Please design the insert that stands a round glass vial upright in a photometer's cell well. Datum: the well's axis at its rim, x along the light beam, y negative toward the front.

- Well: 22 mm round, 30 mm deep, no catch; slot 43.5 mm along x by 12.5 mm; rim recess 44 x 35 mm, corner radius 11 mm.
- Beam: 5 mm wide, 8 mm high, axis 17.6 mm below the rim.
- Vial: 15.8 to 16.2 mm diameter, 50 mm tall. It must return to the same place. Removing it takes about 1 N and must not lift the insert.
- Magnet: 4 mm diameter, 1.5 mm thick, facing the slot's front wall at x = +12.8 mm, 9.1 mm below the rim.
- Way round: an arrow at the insert's -x end is matched with the instrument's mark.
- Loads: 50 N pinch where held, 100 N down on the vial.
- 10 to 40 °C; wiped with 70% ethanol.

We need 5,000 a year.

The vial's 0.4 mm size range rules out a close bore, so a moulded finger presses it onto two plumb lands. The finger thins from 1.9 to 0.95 mm, which spreads the strain evenly. All three contacts stand outside the beam.

The well has no catch. Two pads, 22.07 mm across, therefore rub in its round to outgrip the vial. Hollow wings stand in the slot and pass the light, and the flange stops on the rim.

Injection-moulded black PC-ABS gives spring, toughness and low stray light in one piece. Window jambs lean 3 degrees where the mould's halves meet. The floor is cut back under the finger so the core can reach it. Pads, grip ribs and magnet seat face outward for two slides.

The floor is 2.5 mm thick for the push on the vial. The tabs are 3.4 mm thick at the root for the pinch; corners under the flange may still yield locally, so that load needs a test.

CAD program (FreeCAD, mm):

```python
"""Adapter. The origin is on the well's axis at the adapter's foot, 28.6 mm below the rim, with z up."""

import math
import FreeCAD as App
import Part
from FreeCAD import Vector

DRAFT, SHUT_OFF = 0.5, 3  # on the walls, and along the edges where the mould's halves meet in the bore
SLOPE, LEAN = (math.tan(math.radians(a)) for a in (DRAFT, SHUT_OFF))
BODY_L, BODY_W, BODY_H = 42.8, 10.8, 28.6
TUBE_R, CORNER_R, TOE = 10, 0.4, 0.5
KEY_L, KEY_DEPTH = 1, 0.5  # rebate down the front corner at the arrow's end
FLAT_R, FLAT_W = 9.25, 5.6
FLAT_ANGLES, BLEND_R = (125, 235, 307), 2
BEADS, BEAD_R = ((8.1, -5.7), (-14, 5.2)), 0.6  # guide beads, front and back
WELL_D, PAD_GRIP, PAD_RELIEF = 22, 0.07, 1.2  # on the diameter: tight at the crests, clear under the stiff flange
PAD_W, PAD_Z, PAD_R = 2.3, 21.9, 0.5
PAD_RAMP, PAD_BLEND, PAD_CREST = 25, 2, 1
TUNNEL_W, NOTCH_H = 8.4, 16
END_WALL = 1.1
WINDOWS = (((-4, 0), 135, 225), ((-1.1, 5.1), -45, 102))  # apex and bearings of the jambs: 6 wide at the beam
REBATE = 0.2  # the wall on each side of the finger stands back from the bore
VIAL_D = 16
BORE_D, LEAD_IN = 16.7, 0.5  # at the floor, for vials of 15.8 to 16.2; draft widens the mouth
FLOOR_R, FLOOR_T = 6.3, 2.5
DRAIN_W, DRAIN_H, DRAIN_R = 2.8, 2, 7.5
DRAIN_D = 2
LAND_ANGLES = (150, 280)
LAND_W, LAND_Z = 1, 24  # narrow crests without draft, which would lean the vial
FINGER_ANGLE = 55
SLOT_R, SLOT_W, SLIT_W = 7, 5.7, 1.15
FINGER_W, FINGER_DRAFT = 2.2, 1
ROOT_Z, BEND_Z, CREST_Z, TIP_Z = 27.8, 25.5, 12.5, 12
KNEE_R, KNEE_Z = 7.9, 17  # the shank stands back, so that only the crest bears on the seated vial
ROOT_T, BEND_T, KNEE_T, TIP_T = 1.9, 1.75, 1.15, 0.95  # tapered for even strain
PRELOAD = 0.75  # how far the vial pushes the crest aside: 0.8 N at 0.44% strain
CHANNEL_W, CHANNEL_R = 2.7, 9.2
POCKET_W, POCKET_H, POCKET_DEPTH = 4.5, 5.3, 1.7
POCKET_XS, POCKET_Z = (-17.6, 18.4), 21.5
MAGNET_D, MAGNET_X, MAGNET_Z, MAGNET_SUNK = 4, 12.8, 19.5, 0.15
MAGNET_T, GLUE_GAP, SEAT_DRAFT = 1.5, 0.15, 5  # set in epoxy; the seat's taper leads in and takes the spare glue
BACKING_X, BACKING_Y, BACKING_Z = 9.8, -2.8, 16.5  # thicker wall behind them
FLANGE_L, FLANGE_W, FLANGE_T, FLANGE_R = 43.7, 34.5, 2.5, 11.4
RIM_DRAFT, RIM_R = 2, 0.5
ARROW_X, ARROW_R, ARROW_H = -18.1, 2.5, 0.3
TAB_Y, TAB_R, TAB_ARC, TAB_H = 14.4, 11.7, 66, 20.9  # the hollow face, at its root
TAB_ROOT_T = 3.4
TAB_TIP_T, TAB_LEAN, TAB_DRAFT = 2.1, 0.3, 1.5
TAB_CORNER_R, TAB_EDGE_R, TAB_ROOT_R = 4, 1, 0.8
GRIPS, GRIP_Z, GRIP_PITCH, GRIP_R, GRIP_ARC = 4, 42.2, 2.5, 0.5, 45
TOP = BODY_H + FLANGE_T
MOUTH_R = BORE_D / 2 + (TOP - FLOOR_T) * SLOPE
ROOT_R = MOUTH_R - FLANGE_T * SLOPE
BEND_R = ROOT_R - (BODY_H - BEND_Z) * LEAN
CREST_R = VIAL_D / 2 - PRELOAD
MAGNET_Y = -BODY_W / 2 - MAGNET_Z * SLOPE + MAGNET_SUNK + MAGNET_T
FINGER = ((CREST_R, CREST_Z, TIP_T), (KNEE_R, KNEE_Z, KNEE_T), (BEND_R, BEND_Z, BEND_T), (ROOT_R, BODY_H, ROOT_T))
O, X, Y, Z = Vector(0, 0, 0), Vector(1, 0, 0), Vector(0, 1, 0), Vector(0, 0, 1)


def outline(points, inset=0, z=0):
    """Closed wire through counterclockwise points (x, y[, corner radius]), with its sides moved in by the inset."""
    corners = [Vector(p[0], p[1], z) for p in points]
    path = []
    for i, point in enumerate(points):
        a = (corners[i] - corners[i - 1]).normalize()
        b = (corners[(i + 1) % len(corners)] - corners[i]).normalize()
        turn = a.cross(b).z
        corner = corners[i] + (b - a) * (inset / turn)
        radius = point[2] if len(point) > 2 else 0
        if radius:
            radius += -inset if turn > 0 else inset
            half = abs(math.atan2(turn, a.dot(b))) / 2
            reach = radius * math.tan(half)
            middle = corner + (b - a).normalize() * (radius / math.cos(half) - radius)
            path.append((corner - a * reach, middle, corner + b * reach))
        else:
            path.append((corner,))
    edges = []
    for i, stop in enumerate(path):
        edges.append(Part.makeLine(path[i - 1][-1], stop[0]))
        if len(stop) == 3:
            edges.append(Part.Arc(*stop).toShape())
    return Part.Wire(edges)


def rectangle(x0, x1, y0, y1):
    return [(x0, y0), (x1, y0), (x1, y1), (x0, y1)]


def trapezoid(bottom, top, z0, z1, radius=0):
    """Symmetric profile with the given half widths, and rounded top corners."""
    return [(-bottom, z0), (bottom, z0), (top, z1, radius), (-top, z1, radius)]


def prism(points, height, taper=0):
    """Prism that stands on the XY plane and narrows by the taper."""
    if not taper:
        return Part.Face(outline(points)).extrude(Z * height)
    top = outline(points, height * math.tan(math.radians(taper)), height)
    return Part.makeLoft([outline(points), top], True, True)


def slab(points, width, angle=0):
    """Slab to both sides of the upright plane through the Z axis at the angle."""
    flat = prism(points, width).translated(Vector(0, 0, -width / 2))
    return flat.rotated(O, X, 90).rotated(O, Z, angle)


def turned(points, arc=360):
    """Profile of radii and heights, revolved about the Z axis."""
    return Part.Face(outline(points)).rotated(O, X, 90).revolve(O, Z, arc)


def flange():
    """Rounded plate with a drafted rim."""
    inset = FLANGE_T * math.tan(math.radians(RIM_DRAFT))
    x, y = FLANGE_L / 2 - FLANGE_R, FLANGE_W / 2 - FLANGE_R
    corner = Part.makeCone(FLANGE_R, FLANGE_R - inset, FLANGE_T, Vector(x, y, BODY_H), Z, 90)
    plate = slab(trapezoid(FLANGE_L / 2, FLANGE_L / 2 - inset, BODY_H, TOP), 2 * y)
    plate = plate.fuse([
        slab(trapezoid(FLANGE_W / 2, FLANGE_W / 2 - inset, BODY_H, TOP), 2 * x, 90),
        corner, corner.mirror(O, X), corner.mirror(O, Y), corner.rotated(O, Z, 180),
    ]).removeSplitter()
    return plate.makeFillet(RIM_R, [e for e in plate.Edges if e.CenterOfMass.z > TOP - 0.001])


def shell():
    """Outside of the tube and wings, which widens toward the flange."""
    spread = BODY_H * SLOPE
    tube = Part.makeCone(TUBE_R, TUBE_R + spread, BODY_H)
    flats = []
    for angle in FLAT_ANGLES:
        low = -FLAT_W if angle == FLAT_ANGLES[1] else -FLAT_W / 2  # this flat runs on into the wing
        flats.append(prism(rectangle(FLAT_R, FLAT_R + 2, low, FLAT_W / 2), BODY_H, DRAFT).rotated(O, Z, angle))
    tube = tube.cut(flats)

    x, y = BODY_L / 2, BODY_W / 2
    c, s = math.cos(math.radians(FLAT_ANGLES[1])), math.sin(math.radians(FLAT_ANGLES[1]))
    wings = prism([
        (x, -y, CORNER_R), (x, y, CORNER_R), (-x, y, CORNER_R),
        (-x, -y + KEY_DEPTH, CORNER_R), (-x + KEY_L, -y + KEY_DEPTH), (-x + KEY_L, -y),
        ((FLAT_R + y * s) / c, -y, BLEND_R), (FLAT_R * c, FLAT_R * s), (0, -y),
    ], BODY_H, -DRAFT)
    beads = [Part.makeCone(BEAD_R, BEAD_R + spread, BODY_H, Vector(bx, by, 0)) for bx, by in BEADS]
    body = tube.fuse([wings] + beads).removeSplitter()

    toes = []  # lead-in at each toe
    for tx in (-x - TOE, x + TOE):
        toes.append(slab([(tx + 2 * TOE, 0), (tx, 2 * TOE), (tx - 2 * TOE, 0), (tx, -2 * TOE)], 2 * BODY_W))
    return body.cut(toes)


def tab():
    """The front grip tab, hollow toward the fingertip, with its ribs."""
    blade = turned([(TAB_R, TOP), (TAB_R + TAB_ROOT_T, TOP),
                    (TAB_R + TAB_LEAN + TAB_TIP_T, TOP + TAB_H), (TAB_R + TAB_LEAN, TOP + TAB_H)], 180)
    far = 3 * TAB_R
    side = far * math.tan(math.radians(TAB_ARC / 2))
    sector = prism([(0, 0), (side, far), (-side, far)], 2 * TAB_H, TAB_DRAFT)
    blade = blade.common(sector.translated(Vector(0, 0, TOP)))
    corners = [e for e in blade.Edges if e.CenterOfMass.z > TOP + TAB_H - 0.001 and e.Length < 2 * TAB_TIP_T]
    blade = blade.makeFillet(TAB_CORNER_R, corners)
    # the edges across the blade are shorter than its root is thick
    rims = [e for e in blade.Edges if e.CenterOfMass.z > TOP + 1 and e.Length > TAB_ROOT_T]
    blade = blade.makeFillet(TAB_EDGE_R, rims)
    ribs = []
    for z in (GRIP_Z + k * GRIP_PITCH for k in range(GRIPS)):
        r = TAB_R + TAB_LEAN * (z - TOP) / TAB_H + 0.1
        start = Vector(r, 0, z)
        rod = Part.Face(Part.Wire(Part.makeCircle(GRIP_R, start, Y))).revolve(O, Z, GRIP_ARC)
        ends = [Part.makeSphere(GRIP_R, start, Vector(0, -1, 0), 0, 90),
                Part.makeSphere(GRIP_R, start, Y, 0, 90).rotated(O, Z, GRIP_ARC)]
        ribs.append(rod.fuse(ends).rotated(O, Z, 90 - GRIP_ARC / 2))
    return blade.fuse(ribs).removeSplitter().translated(Vector(0, -TAB_Y - TAB_R, 0))


def pad():
    """The back pad: a ramp that leads into the well, a short crest that rubs in it, and a relief toward the flange."""
    crest, relief, root = (WELL_D + PAD_GRIP) / 2, (WELL_D - PAD_RELIEF) / 2, TUBE_R - 0.5
    toe = PAD_Z - (crest - root) / math.tan(math.radians(PAD_RAMP))
    block = turned([(root, toe), (crest, PAD_Z, PAD_BLEND), (crest, PAD_Z + PAD_CREST),
                    (relief, BODY_H), (root, BODY_H)], 180)
    block = block.common(Part.makeBox(PAD_W, WELL_D, TOP, Vector(-PAD_W / 2, 0, 0)))
    flanks = [e for e in block.Edges if abs(abs(e.CenterOfMass.x) - PAD_W / 2) < 0.001
              and e.CenterOfMass.y > root and e.CenterOfMass.z < BODY_H - 1]
    return block.makeFillet(PAD_R, flanks)


def land(angle):
    """A rib in the bore, with a plumb crest, sloping shoulders and a long ramp at the mouth."""
    crest, back, top = VIAL_D / 2, MOUTH_R + 0.1, TOP - LEAD_IN
    x = crest - LAND_W / 2 + 2
    rib = prism([(x + 2, 0), (x, 2), (x - 2, 0), (x, -2)], top - FLOOR_T, DRAFT).translated(Vector(0, 0, FLOOR_T))
    rib = rib.common(slab([(crest, FLOOR_T), (back, FLOOR_T), (back, top), (crest, LAND_Z)], 4))
    return rib.rotated(O, Z, angle)


def waist():
    """The round room inside the finger's face."""
    return turned([(0, 0), (CREST_R - CREST_Z * LEAN, 0)] + [(r, z) for r, z, _ in FINGER] + [(0, BODY_H)])


def windows():
    """The two sectors in which the tube is open: one for the beam, one for the beam and the finger."""
    sectors = []
    for (x, y), *bearings in WINDOWS:
        jambs = [(x + 100 * math.cos(math.radians(a)), y + 100 * math.sin(math.radians(a))) for a in bearings]
        sectors.append(prism([(x, y)] + jambs, BODY_H, SHUT_OFF))
    return sectors[0].fuse(sectors[1]).cut(Part.makeCone(FLOOR_R, FLOOR_R + BODY_H * LEAN, BODY_H))


def finger():
    """The leaf that hangs from the flange and leans into the bore, thinner toward its tip."""
    back = [(CREST_R + TIP_T - 0.1, TIP_Z)] + [(r + thickness, z) for r, z, thickness in FINGER]
    leaf = slab([(0, TIP_Z)] + back + [(0, BODY_H)], 2 * FINGER_W, FINGER_ANGLE)
    foot = FINGER_W / 2 - BODY_H * math.tan(math.radians(FINGER_DRAFT))
    leaf = leaf.common(slab(trapezoid(foot, FINGER_W / 2, 0, BODY_H), 4 * TUBE_R, FINGER_ANGLE + 90))
    return leaf.cut(waist())


def slot():
    """The opening round the finger, which ends in two round-topped slits."""
    inner, half, r = FINGER_W / 2, FINGER_W / 2 + SLIT_W, 0.45 * SLIT_W
    depth = TUBE_R + 1 - SLOT_R
    opening = slab([(-SLOT_W / 2, 0), (SLOT_W / 2, 0), (half, BODY_H, r), (inner, BODY_H, r),
                    (inner, ROOT_Z), (-inner, ROOT_Z), (-inner, BODY_H, r), (-half, BODY_H, r)], depth, 90)
    return opening.translated(Vector(SLOT_R + depth / 2, 0, 0)).rotated(O, Z, FINGER_ANGLE)


# Flange, with a tab on each side and the arrow that is matched with the instrument's mark
front_tab = tab()
adapter = flange().fuse([front_tab, front_tab.rotated(O, Z, 180)]).removeSplitter()
deck = [f for f in adapter.Faces if abs(f.CenterOfMass.z - TOP) < 0.001][0]
roots = [e for w in deck.Wires if not w.isSame(deck.OuterWire) for e in w.Edges]
adapter = adapter.makeFillet(TAB_ROOT_R, roots)
arrow = [(ARROW_R * math.cos(math.radians(a)), ARROW_R * math.sin(math.radians(a))) for a in (180, 300, 60)]
adapter = adapter.fuse(prism(arrow, ARROW_H, 10).translated(Vector(ARROW_X, 0, TOP)))

# Body, with a pad on each side
back_pad = pad()
adapter = adapter.fuse([shell(), back_pad, back_pad.rotated(O, Z, 180)]).removeSplitter()

# Bore for the 16 mm vial, with its lead-in
adapter = adapter.cut(Part.makeCone(BORE_D / 2, MOUTH_R, TOP - FLOOR_T, Vector(0, 0, FLOOR_T)))
mouth = [e for e in adapter.Edges if (e.CenterOfMass - Vector(0, 0, TOP)).Length < 0.01]
adapter = adapter.makeFillet(LEAD_IN, mouth)

# Two lands, onto which the finger presses the vial
adapter = adapter.fuse([land(angle) for angle in LAND_ANGLES]).removeSplitter()

# Light tunnel through both wings, open below, with its windows into the bore and the notch in each end
tunnel_x = BODY_L / 2 - END_WALL
tunnel = prism(rectangle(-tunnel_x, tunnel_x, -TUNNEL_W / 2, TUNNEL_W / 2), BODY_H, DRAFT)
tunnel = tunnel.fuse(Part.makeCone(ROOT_R + REBATE + BODY_H * SLOPE, ROOT_R + REBATE, BODY_H))
adapter = adapter.cut(tunnel.common(windows()))
notch = slab(trapezoid(TUNNEL_W / 2, TUNNEL_W / 2 - NOTCH_H * SLOPE, 0, NOTCH_H, CORNER_R), 4 * END_WALL, 90)
adapter = adapter.cut([notch.translated(Vector(x, 0, 0)) for x in (-BODY_L / 2, BODY_L / 2)])

# A drain notch in each side of the foot; the front one has a hole through the floor
drain = prism(rectangle(DRAIN_R, DRAIN_R + TUBE_R / 2, -DRAIN_W / 2, DRAIN_W / 2), DRAIN_H, 8)
adapter = adapter.cut([drain.rotated(O, Z, 90), drain.rotated(O, Z, 270)])
adapter = adapter.cut(Part.makeCone(DRAIN_D / 2, DRAIN_D / 2 - FLOOR_T * SLOPE, FLOOR_T, Vector(0, -DRAIN_R, 0)))

# Spring finger in its slot, and the channel in the mouth that leads onto it
adapter = adapter.cut(slot()).removeSplitter()
adapter = adapter.fuse(finger()).removeSplitter()
channel = [(SLOT_R, BODY_H), (ROOT_R - 0.15, BODY_H), (CHANNEL_R, TOP), (SLOT_R, TOP)]
adapter = adapter.cut(slab(channel, CHANNEL_W, FINGER_ANGLE))

# Two blind rectangular pockets and the magnet's seat, in a thicker stretch of wall
backing = prism(rectangle(BACKING_X, (BODY_L - END_WALL) / 2, BACKING_Y - 2, BACKING_Y), BODY_H - BACKING_Z, DRAFT)
backing = backing.mirror(O, Z)
backings = [b.translated(Vector(0, 0, BODY_H)) for b in (backing, backing.mirror(O, X))]
adapter = adapter.fuse(backings).removeSplitter()
pocket = prism(rectangle(-POCKET_W / 2, POCKET_W / 2, -POCKET_H / 2, POCKET_H / 2), POCKET_DEPTH + 0.5, -1)
pocket = pocket.rotated(O, X, 90)
pocket_y = -(BODY_W / 2 + POCKET_Z * SLOPE - POCKET_DEPTH)
adapter = adapter.cut([pocket.translated(Vector(x, pocket_y, POCKET_Z)) for x in POCKET_XS])
seat_r, seat_h = (MAGNET_D + GLUE_GAP) / 2, MAGNET_T + 0.5
seat = Part.makeCone(seat_r, seat_r + seat_h * math.tan(math.radians(SEAT_DRAFT)), seat_h,
                     Vector(MAGNET_X, MAGNET_Y, MAGNET_Z), Vector(0, -1, 0))
adapter = adapter.cut(seat)

result = adapter.removeSplitter()
Part.show(result)
```
